Copper wound at up to 1,100 V has to be kept off the core of a potted inductor, and this part carries the winding: either 67 turns of 25 wires of 0.5 mm, built up 12 mm high, or 64 turns of 20 wires of 0.45 mm. About the centre of the winding's axis, the core's middle leg is 13 x 32 mm, its window is 42 mm long, and its outer legs begin 21 mm from the axis on the 13 mm leg's two sides; on the other two sides the winding stands free of the core, but a metal floor lies 32.5 mm from the axis. The inductor is potted in polyurethane, and 500,000 parts are needed a year.

Room is short along the leg and toward the outer legs, so the bobbin fills the core's window almost completely: 41.6 mm long in 42 mm, with flanges reaching 20.8 mm of the 21 mm. On the free sides they reach 30.3 mm and stay 2.2 mm off the metal floor.

The tube's wall is 1.4 mm in the middle. Its bore is 13.4 x 32.4 mm there, 0.2 mm a side round the leg, and widens toward both ends so that a slide can draw out each way. Between the flanges there are 38.8 x 12.7 = 493 mm² on each side of the leg. The larger winding has 67 x 25 x 0.196 = 329 mm² of copper, two thirds of the space, and that is more than bundled round wire can fill. With its enamel a wire is about 0.54 mm across, and 25 of them make a bundle of about 3.1 mm: 12 lie side by side in 38.8 mm and 4 layers in 12.7 mm, which gives 48 turns, not 67. The bobbin therefore doesn't hold the larger winding, and no other would in this core: even the bare window, 42 x 14.5 mm on each side of the leg, takes only 13 x 4 = 52 such turns. The brief can't be met here, and the lead engineer has to choose between two ways out before the bobbin is made. With 16 wires a turn the bundle is about 2.5 mm, and 67 turns fit this bobbin in 5 layers of up to 15, at most 12.5 mm high. The copper loss then rises by 25 / 16, or 56%, and the inductor's cooling must be checked for that. With all 25 wires the core must be larger, and with it the bobbin and the metal housing. The 16 wires are the better choice if the cooling bears them, since core, bobbin and housing then stay as they are. The smaller winding does fit: its 20 wires also make a bundle of about 2.5 mm, and its 64 turns go into 5 layers of up to 15.

The mould parts lengthwise through the tube, since the flanges would lock it any other way. They therefore thin from 1.4 mm at the parting to about 1 mm at their edges.

Glass-filled PBT stands up to the pull of winding. It takes up little water, which would make polyurethane foam.

The part in FreeCAD (millimetres):

```python
"""Bobbin."""

import FreeCAD as App
import Part
from FreeCAD import Vector
from math import radians, tan

DRAFT, PIN_DRAFT = 0.5, 0.6  # of mouldings: walls, and cores and round faces
CORE_T = 32
CORE_LEG = 13
CORE_WINDOW = 42
BOBBIN_PLAY = 0.4
BOBBIN_WALL = 1.4
BOBBIN_L = CORE_WINDOW - BOBBIN_PLAY
BOBBIN_TUBE = (CORE_T + BOBBIN_PLAY + 2 * BOBBIN_WALL, CORE_LEG + BOBBIN_PLAY + 2 * BOBBIN_WALL, 1.5)
BOBBIN_RIM = (BOBBIN_L - BOBBIN_TUBE[1]) / 2


def lean(height, angle=DRAFT):
    """How far a drafted wall leans over its height."""
    return height * tan(radians(angle))


def grown(rounded, by):
    """Width, height and corner radius of a rounded rectangle, larger all round."""
    return rounded[0] + 2 * by, rounded[1] + 2 * by, max(rounded[2] + by, 0.5)


def drafted_sideways(rounded, height):
    """A rounded block about the origin, drafted both ways from a parting at y = 0."""
    width, depth, radius = rounded
    block = Part.makeBox(width, depth, 2 * height, Vector(-width / 2, -depth / 2, -height))
    block = block.makeFillet(radius, [e for e in block.Edges if e.BoundBox.ZLength > height])
    reach = depth / 2 + 1
    sections = []
    for y in (-reach, 0, reach):
        x = width / 2 - lean(abs(y), PIN_DRAFT)
        z = height / 2 - lean(abs(y), PIN_DRAFT)
        sections.append(Part.makePolygon([
            Vector(-x, y, -z), Vector(x, y, -z), Vector(x, y, z), Vector(-x, y, z), Vector(-x, y, -z)]))
    return block.common(Part.makeLoft(sections, True, True))


tube = drafted_sideways(BOBBIN_TUBE, BOBBIN_L - BOBBIN_WALL)
flange = drafted_sideways(grown(BOBBIN_TUBE, BOBBIN_RIM), BOBBIN_WALL)
flanges = [flange.translated(Vector(0, 0, side * (BOBBIN_L - BOBBIN_WALL) / 2)) for side in (1, -1)]
bobbin = tube.multiFuse(flanges).removeSplitter()

# The opening for the core is narrowest at the middle and runs 1 mm past both ends
end = BOBBIN_L / 2 + 1
sections = []
for z in (-end, 0, end):
    x = (CORE_T + BOBBIN_PLAY) / 2 + lean(abs(z))
    y = (CORE_LEG + BOBBIN_PLAY) / 2 + lean(abs(z))
    sections.append(Part.makePolygon([
        Vector(-x, -y, z), Vector(x, -y, z), Vector(x, y, z), Vector(-x, y, z), Vector(-x, -y, z)]))
bobbin = bobbin.cut(Part.makeLoft(sections, True, True))

result = bobbin
Part.show(result)
```
